We need 200,000 housings a year for a 45 mm proximity sensor, clamped in a plate by two M12 x 1 nuts whose 32 Nm stretches the housing with 7 kN; it lives in coolant. Measured from the sensing face, a cap flange 0.3 thick and 10.7 across stops on the front end, with a 9.68 mm skirt reaching 2.6; a sensing head 8.6 across enters from the rear and must be centred at the front; and a plug insert, 9.68 mm near its rim, stops on the rear end at 44.4, carrying a 1 mm O-ring (9.8 outside, on a 7.8 mm spigot) at 33.1 to 34.4. The nuts need 26 mm of thread at the front and must slide on past it, a cable socket's M12 x 1 nut grips from 41 forwards, and lights at 29.5 on two opposite sides must be seen all round. Clear resin, poured in through an opening for the light once cap and insert are in, fills the housing from the head to the O-ring and closes every such opening against coolant.

Coolant and 7 kN call for metal. I turn it from cold-drawn stainless 303, bought to 500 MPa yield, working from both ends.

An 8.7 mm bore centres the head and leaves 31.7 mm² under the thread root: 220 MPa in tension. The 9.6 mm cap seat leaves only 18.8 mm², so it stops at 2.6 mm, shorter than a usual nut, and part of the pull enters the thicker wall behind it.

At the rear, the bore is 9.6 mm for the insert and 9.4 mm for the O-ring, whose cord then has 0.8 mm of room. The mouth opens to 10.1 mm, so the ring enters without being cut, and 15° ramps squeeze it gradually.

The neck between the threads and the collar behind them are 10.6 mm, below an M12 x 1 nut's inner diameter of about 10.9, so nuts slide over. Four 2.4 mm windows, 90° apart and countersunk, let the light out all round.

The part in CadQuery (millimetres):

```python
"""Barrel."""

from math import radians, tan
import cadquery as cq

RAMP = tan(radians(15))  # lead-ins of the bores
THREAD_D = 12
NOSE_Z, NOSE_D, NOSE_CHAMFER = 0.3, 10.9, 0.4
NECK_D, NECK_FROM, NECK_TO = 10.6, 28, 36
COLLAR_Z, TAIL_Z = 42.3, 44.4  # a plain collar leads the socket's nut onto the plug thread
RUN_OUT, LEAD_IN = 1, 0.7
WINDOW_Z, WINDOW_D, WINDOW_SINK = 29.5, 2.4, 3
WINDOWS, WINDOW_START = 4, 45
BORE_D = 8.7  # the head passes through from the rear and is centred by it
CAP_MOUTH_D, CAP_SEAT_D, CAP_SEAT_Z = 9.7, 9.6, 2.6  # short, so that a nut at the nose still pulls on the full wall
SEAL_D, SEAL_FROM, SEAL_TO = 9.4, 28, 34.2  # under the windows and round the O-ring
PLUG_SEAT_D, PLUG_MOUTH_D = 9.6, 10.1  # the mouth is wider than the O-ring
FRONT_BORE = [  # diameter and z of each corner, from the mouth inward
    (CAP_MOUTH_D, NOSE_Z), (CAP_SEAT_D, NOSE_Z + (CAP_MOUTH_D - CAP_SEAT_D) / 2 / RAMP),
    (CAP_SEAT_D, CAP_SEAT_Z), (BORE_D, CAP_SEAT_Z + (CAP_SEAT_D - BORE_D) / 2)]
REAR_BORE = [
    (PLUG_MOUTH_D, TAIL_Z), (PLUG_SEAT_D, TAIL_Z - (PLUG_MOUTH_D - PLUG_SEAT_D) / 2 / RAMP),
    (PLUG_SEAT_D, SEAL_TO + (PLUG_SEAT_D - SEAL_D) / 2 / RAMP), (SEAL_D, SEAL_TO),
    (SEAL_D, SEAL_FROM), (BORE_D, SEAL_FROM - (SEAL_D - BORE_D) / 2 / RAMP)]


def section(*corners):
    """A half section to revolve about Z, from (diameter, z) corners."""
    return cq.Workplane("XZ").polyline([(d / 2, z) for d, z in corners]).close()


barrel = section(
    (NOSE_D, NOSE_Z), (THREAD_D, NOSE_Z + NOSE_CHAMFER), (THREAD_D, NECK_FROM - RUN_OUT),
    (NECK_D, NECK_FROM), (NECK_D, NECK_TO), (THREAD_D, NECK_TO + LEAD_IN),
    (THREAD_D, COLLAR_Z - RUN_OUT), (NECK_D, COLLAR_Z), (NECK_D, TAIL_Z),
    *REAR_BORE, *reversed(FRONT_BORE)).revolve(360, (0, 0, 0), (0, 1, 0))

# a countersunk window, revolved about its own radial axis
window = (
    cq.Workplane("XZ", origin=(NECK_D / 2, 0, WINDOW_Z))
    .polyline([
        (-2, 0), (-2, WINDOW_D / 2), (-(WINDOW_SINK - WINDOW_D) / 2, WINDOW_D / 2),
        (0, WINDOW_SINK / 2), (1, WINDOW_SINK / 2), (1, 0)])
    .close()
    .revolve(360, (0, 0, 0), (1, 0, 0))
)
for i in range(WINDOWS):
    barrel = barrel.cut(window.rotate((0, 0, 0), (0, 0, 1), WINDOW_START + i * 360 / WINDOWS))

result = barrel
```
